This is the lower half of a drone's flight-controller case, stuck by its flat underside to foam, outdoors in the sun. Take the case's centre as datum, X forward, Y left, Z = 0 at the seam. A 43 x 29 x 1.6 mm board lies on the seam plane, with 2.4 mm holes at X = ±18, Y = ±11; the upper half presses on it there and has matching holes. Under the board hang two pin headers, 15.24 mm wide and 7.62 mm deep, with faces at X = ±20.5; plugs enter from both ends. Board ears, 9.4 mm wide at X = ±7.5, reach out to Y = ±16.8. Solder legs of a USB socket stick down at X = -7.5, Y = 15. The upper half is 48 x 34 mm with 6 mm corners, and its rim has a rebate 1.4 mm deep, starting 0.95 mm in from the outside. Yearly need is 10,000.

I mould it in ASA, which stands up to sunlight. The headers set the height: 7.62 mm plus 0.38 mm of air and a 1.5 mm floor make 9.5 mm.

Walls are 2.1 mm at the seam, leaving 0.4 mm round the board. A lip 0.95 mm thick and 1.2 mm high stands into the upper half's rebate with 0.2 mm of play. It is cut away for 10 mm at each board ear, so the ears rest on the wall. A 1.5 mm deep notch clears the USB legs.

Four 4.6 mm bosses carry the board at its holes. They have tapered pilot holes, about 1.75 mm wide and 8 mm deep, for 2.2 mm tapping screws from above. They stand free of the corners, which avoids thick plastic there, and have 0.5 mm fillets at the floor.

The end openings are 16 mm wide and run from the seam to the floor, so they draw with the mould. All walls have 1 degree of draft.

CAD program (CadQuery, mm):

```python
"""Controller base, drawn upside down: Z runs down from the seam to the floor, and Y to the right. Only side_port() keeps Y to the left."""

import cadquery as cq

WALL = 1.5
CASE_DRAFT = 1
BOSS_D = 4.6
PILOT_D = 1.75
SIDE, LIP, LIP_H = 2.1, 0.95, 1.2    # the side walls overlap: the base's lip stands inside the upper half's rim
CASE = (48, 34)
CASE_R = 6
BASE_H = 9.5
CASE_EDGE = 0.8
CASE_SCREWS = [(x * (CASE[0] / 2 - CASE_R), y * (CASE[1] / 2 - CASE_R)) for x in (1, -1) for y in (1, -1)]
PIN_PITCH, PIN_COLUMNS = 2.54, 6                # standard servo ports, one a column: pulse, 5 V and ground from the top down
SIDE_PORTS = {"usb": (180, 7.5), "satellite": (180, -7.5), "power": (0, -7.5), "compass": (0, 7.5)}  # turn from the right side and place along it
EAR_W = 9.4


def case_plan(inset):
    """The case's outline at its seam, or a line inside it."""
    return (
        cq.Sketch()
        .rect(CASE[0] - 2 * inset, CASE[1] - 2 * inset)
        .vertices()
        .fillet(CASE_R - inset)
    )


def case_block(inset=0, floor=0):
    """The drafted outside of a case half, or with an inset and a floor the room in it."""
    return (
        cq.Workplane("XY")
        .placeSketch(case_plan(inset))
        .extrude(BASE_H - floor, taper=CASE_DRAFT)
        .faces(">Z")
        .edges()
        .fillet(max(CASE_EDGE - floor, 0.5))
    )


def screw_cones(r1, r2, height):
    """A cone at each case screw, standing on the seam."""
    cone = cq.Solid.makeCone(r1, r2, height)
    return cq.Workplane("XY").pushPoints(CASE_SCREWS).eachpoint(lambda loc: cone.moved(loc), True)


def side_port(name, y):
    """The place of a side port, y from the middle."""
    turn, x = SIDE_PORTS[name]
    place = cq.Location((0, 0, 0), (0, 0, 1), turn) * cq.Location((x, -y, 0))
    return place.toTuple()[0][:2]


# A hollow case half with the lip that fills the lid's rebate
lip = (
    cq.Workplane("XY")
    .placeSketch(case_plan(SIDE - LIP))
    .extrude(-LIP_H)
    .cut(cq.Workplane("XY").placeSketch(case_plan(SIDE)).extrude(-LIP_H))
)
base = case_block().cut(case_block(SIDE, WALL)).union(lip)

# The bosses press on the board and take the screws
base = base.union(screw_cones(BOSS_D / 2, BOSS_D / 2 + 0.1, BASE_H - 1))
base = (
    base.edges("%CIRCLE")
    .filter(lambda e: abs(e.Center().z - (BASE_H - WALL)) < 0.01 and e.radius() < BOSS_D / 2 + 0.1)
    .fillet(WALL / 3)
)
base = base.cut(screw_cones(PILOT_D / 2 + 0.04, PILOT_D / 2 - 0.04, BASE_H - WALL))

# Openings for the servo plugs at both ends, which also vent the barometer, and for the side ports
servo_doors = (
    cq.Workplane("XY", origin=(0, 0, -2 * LIP_H))
    .pushPoints([(-CASE[0] / 2, 0), (CASE[0] / 2, 0)])
    .rect(3 * SIDE, PIN_COLUMNS * PIN_PITCH + 0.8)
    .extrude(BASE_H - WALL + 2 * LIP_H, taper=CASE_DRAFT)
)
side_doors = (
    cq.Workplane("XY", origin=(0, 0, -2 * LIP_H))
    .pushPoints([side_port(name, CASE[1] / 2) for name in SIDE_PORTS])
    .rect(EAR_W + 0.6, 3 * SIDE)
    .extrude(2 * LIP_H, taper=CASE_DRAFT)
)
base = base.cut(servo_doors).cut(side_doors)

# room for the USB socket's legs
usb_x, usb_y = side_port("usb", CASE[1] / 2 - SIDE)
base = base.cut(
    cq.Workplane("XY", origin=(usb_x, -usb_y, 0)).box(EAR_W, 2 * (SIDE - LIP), 2 * WALL)
)

result = base
```
